- A cover for the service opening in the back of a robot's bell-shaped white skirt. Battery and boards are reached through it.
- Datum: the floor under the skirt's upright axis; x across, z up.
- The opening is 200 mm wide, from z = 130 to 380 mm, with 12 mm corner radii.
- The skirt's outer radius is 250 mm at z = 112, 244 at 200, 236 at 300 and 227 at 400.
- M4 threads sit in the skirt's wall at x = ±110 mm, z = 160 and 350 mm. The skirt is a large nylon (PA6) moulding, and varies accordingly. It is cut dry; damp and warmth can then make it grow by 11 mm in its 1 m of height.
- In sight of guests, so it should hug the skirt and match its paint; wiped daily.
- No load but hands. Needed: 150 a year.

The cover has to follow a surface that curves both ways, and 150 a year don't pay for an injection mould. A 2 mm ABS sheet drawn hot over a copy of the skirt's back takes that shape directly, and ABS paints well.

It measures 240 × 270 mm, so it laps over the opening by 20 mm at each side and 10 mm above and below. The wide side laps hold the screws, 10 mm in from the hatch's edge and as far from the opening. Lying on the outside, it needs no rebate in the skirt and shows only a 2 mm step. The corners are rounded to 12 mm.

The four holes are 9 mm for M4 screws. That gives 2.5 mm a side for the skirt's swelling and the spread of two formed plastic parts. A stainless M4 washer 15 mm across lies under each button head, and covers the hole even when the screw stands at its edge. The screws have a nylon patch, so they can be done up lightly and let the sheet slide under the washers. Outline and holes are cut after forming, when the sheet has shrunk.

The skirt's swelling sets the size of the holes. Each screw sits √(110² + 95²) = 145 mm from the hatch's middle, and 1.1% of that is 1.6 mm; ABS takes up hardly any water and follows only warmth's share, about 0.3 mm. The other 1.3 mm exceeds the 0.75 mm a side of a 5.5 mm hole by 0.55 mm, before any spread from forming, so the screws would strain the sheet or no longer find their threads. The 2.5 mm a side of a 9 mm hole leaves 1.2 mm for the spread.

The model, in build123d:

```python
"""Hatch."""

import functools
import math
from build123d import *

SIDES = (1, -1)  # left, right


def polar(radius, angle):
    return radius * math.cos(math.radians(angle)), radius * math.sin(math.radians(angle))


BELL = [(250, 112), (244, 200), (236, 300), (227, 400), (216, 500), (201, 600), (181, 700), (156, 800), (122, 900), (75, 1000)]  # radius, z
HATCH_W = 240
HATCH_Z = (120, 390)
HATCH_T = 2
HATCH_R = 12
HATCH_SCREW_X, HATCH_SCREW_Z, HATCH_PLAY = 110, (160, 350), 0.04
HATCH_HOLE = 9  # for M4 screws with 15 mm washers: the skirt swells, the hatch hardly does


@functools.cache
def bell_curve():
    return Edge.make_spline([Vector(r, z) for r, z in BELL])


def on_skirt(angle, z):
    """Place and outward normal of the point on the bell that lies at that angle and height."""
    curve = bell_curve()
    point = curve.find_intersection_points(Axis((0, z, 0), (1, 0, 0)))[0]
    tangent, outward = curve % curve.param_at_point(point), Vector(*polar(1, angle), 0)
    return outward * point.X + Vector(0, 0, z), outward * tangent.Y - Vector(0, 0, tangent.X)


def on_back(x, z):
    """The same for the point on the skirt's back that lies at x and z."""
    return on_skirt(math.degrees(math.acos(x / on_skirt(0, z)[0].X)), z)


def rod(at, way, d, length):
    return Solid.make_cylinder(d / 2, length, Plane(origin=at, z_dir=way))


HATCH_SCREWS = [on_back(i * HATCH_SCREW_X, z) for z in HATCH_SCREW_Z for i in SIDES]
HATCH_MIDDLE, HATCH = sum(HATCH_Z) / 2, (HATCH_W, HATCH_Z[1] - HATCH_Z[0])


def hatch_body(outside):
    """The part of the bell under the hatch, grown by so much."""
    points = [point + normal * outside for point, normal in (on_back(0, z) for z in (HATCH_Z[0] - 7, *range(160, 401, 40)))]
    ends = [points[-1], (0, 0, points[-1].Z), (0, 0, points[0].Z), points[0]]
    return Solid.revolve(Face(Wire([Edge.make_spline(points), *Wire.make_polygon(ends, close=False).edges()])), 360, Axis.Z)


with BuildPart() as hatch:
    with BuildSketch(Plane.XZ):
        with Locations((0, HATCH_MIDDLE)):
            RectangleRounded(*HATCH, HATCH_R)
    extrude(amount=-300)
    add(hatch_body(HATCH_PLAY + HATCH_T).rotate(Axis.Z, 180), mode=Mode.INTERSECT)
    add(hatch_body(HATCH_PLAY).rotate(Axis.Z, 180), mode=Mode.SUBTRACT)
    add([rod(point - normal, normal, HATCH_HOLE, HATCH_T + 2) for point, normal in HATCH_SCREWS], mode=Mode.SUBTRACT)

result = hatch.part
```
